We need the intermediate shaft of a two-stage spur gear that rolls a robot's forearm, 300 a year.

Two taper bearings, 25 × 52 × 16.25, carry it. Their inner rings face each other 72 mm apart; the front one's face is zero. The shaft drives a wheel of 117 teeth, module 2.5, profile shift -0.3, which lies from 2 to 42 mm at a centre distance of 163.75. It is driven through a wheel with a 28 mm bore and a hub from 46 to 72 mm, which has an 8 mm keyway.

The driven wheel takes up to 2,500 N m, so the shaft carries 300 N m and its teeth 17.1 kN, in both directions. It turns at about 210 rpm in oil. The driving wheel goes on last, from the rear, and must not creep under reversal.

The centre distance leaves room for 14 teeth. With a shift of +0.3 they balance the wheel's -0.3. At 17.1 kN over 40 mm of face and module 2.5 the teeth carry 171 MPa of unit load, so I want a hard skin on a tough core: 16MnCr5, turned, hobbed and case-hardened.

The pinion is too small for a bore, so I cut it in one piece with the shaft. Its teeth are 46 mm long and overlap the wheel by 2 mm in front and 4 behind.

The wheel's seat is 28.04 mm, a press fit for a warmed hub. I estimate that it holds 350 to 400 N m by friction, above the 300 needed; a key 22 mm long secures it. But each hundredth of a millimetre less interference costs about 90 N m, and an H7 bore alone spreads over 0.021 mm. The key can't stand in for the fit: 300 N m would load its flanks in the hub with about 510 MPa. So I have each seat ground 0.035 to 0.045 mm over the measured bore of its own wheel, which keeps the friction just above 300 N m at the least. Shaft and wheel then stay together as a marked pair. The journals are 25.02 mm, the front one 14 long and the rear one 14.5. The front ring seats against the pinion's end. The rear ring needs a shoulder of about 31 mm and the shaft's step has only 28, so it seats against the wheel's hub. The wheel seat is 25.5 mm long and ends 0.5 short of the hub's end, so that the ring meets the hub alone. The hub is only 40 mm across there, so the half millimetre costs about 4 N m of friction, and just over 300 remain at the least. Journals and wheel seat are ground after hardening. The whole shaft is 100 mm long.

The part in CadQuery (millimetres):

```python
"""Layshaft. Its front end lies on z = 0, 14 mm ahead of the front ring's face, which is the brief's zero; z runs to the rear."""

import math
import cadquery as cq

LEAD = 0.5  # lead-in chamfer of turned pieces
BACKLASH = 0.02  # modules, off each gear: this pinion's mesh with the wheel it drives has 0.1 mm, which bears 0.14 of run-out, bore error and warmth


def tip_diameter(module, teeth, shift):
    return module * (teeth + 2 + 2 * shift)


def tooth_outline(module, teeth, shift, z):
    """Involute teeth of 20 degrees, one of them on +x."""
    pressure, pitch = math.radians(20), module * teeth / 2
    base, tip = pitch * math.cos(pressure), tip_diameter(module, teeth, shift) / 2
    root = tip - 2.25 * module
    thick = module * (math.pi / 2 + 2 * shift * math.tan(pressure) - BACKLASH)

    def involute(angle):
        return math.tan(angle) - angle

    def half(r):
        return thick / (2 * pitch) + involute(pressure) - involute(math.acos(min(base / r, 1)))

    def point(r, k, side):
        angle = 2 * math.pi * k / teeth + side * half(r)
        return r * math.cos(angle), r * math.sin(angle)

    radii = [base + (tip - base) * (k / 6) ** 1.5 for k in range(7)]
    line = cq.Workplane("XY", origin=(0, 0, z)).moveTo(*point(root, 0, -1))
    for k in range(teeth):
        if k:
            line = line.lineTo(*point(root, k, -1))
        line = (
            line.lineTo(*point(base, k, -1))
            .spline([point(r, k, -1) for r in radii[1:]], includeCurrent=True)
            .lineTo(*point(tip, k, 1))
            .spline([point(r, k, 1) for r in radii[-2::-1]], includeCurrent=True)
            .lineTo(*point(root, k, 1))
        )
    return line.close()


def keyway(d, z, length):
    """DIN 6885 keyway, 8 wide and 4 deep, on the +x side of a shaft."""
    return cq.Workplane("YZ", origin=(d / 2 - 4, 0, z)).slot2D(length, 8, 90).extrude(7)


LAY_PINION = 2.5, 14, 0.3  # module, teeth, shift
PINION_WIDTH = 46
LAY_HUB = 26
LAY_JOURNAL = 25 + 0.02, 14  # diameter, length; for a taper roller bearing 30205, 25 x 52 x 16.25
SEAT_SHORT = 0.5  # the wheel's seat ends so far short of its hub, so that the rear ring meets the hub alone
# the wheel's seat is ground 0.035 to 0.045 over the measured bore of its own wheel
LAY_SEAT = 28 + 0.04, LAY_HUB - SEAT_SHORT
LAY_KEY = 28, 14 + PINION_WIDTH + LAY_HUB / 2, 22  # shaft, place, length

start = LAY_JOURNAL[1]
seat_start = start + PINION_WIDTH
seat_end = seat_start + LAY_SEAT[1]

front_journal = (
    cq.Workplane("XY")
    .circle(LAY_JOURNAL[0] / 2)
    .extrude(LAY_JOURNAL[1])
    .faces("<Z")
    .chamfer(LEAD)
)
pinion = tooth_outline(*LAY_PINION, start).extrude(PINION_WIDTH)
seat = (
    cq.Workplane("XY", origin=(0, 0, seat_start))
    .circle(LAY_SEAT[0] / 2)
    .extrude(LAY_SEAT[1])
    .faces(">Z")
    .chamfer(LEAD)
)
rear_journal = (
    cq.Workplane("XY", origin=(0, 0, seat_end))
    .circle(LAY_JOURNAL[0] / 2)
    .extrude(LAY_JOURNAL[1] + SEAT_SHORT)
    .faces(">Z")
    .chamfer(LEAD)
)

result = pinion.union(front_journal).union(seat).union(rear_journal).cut(keyway(*LAY_KEY))
```
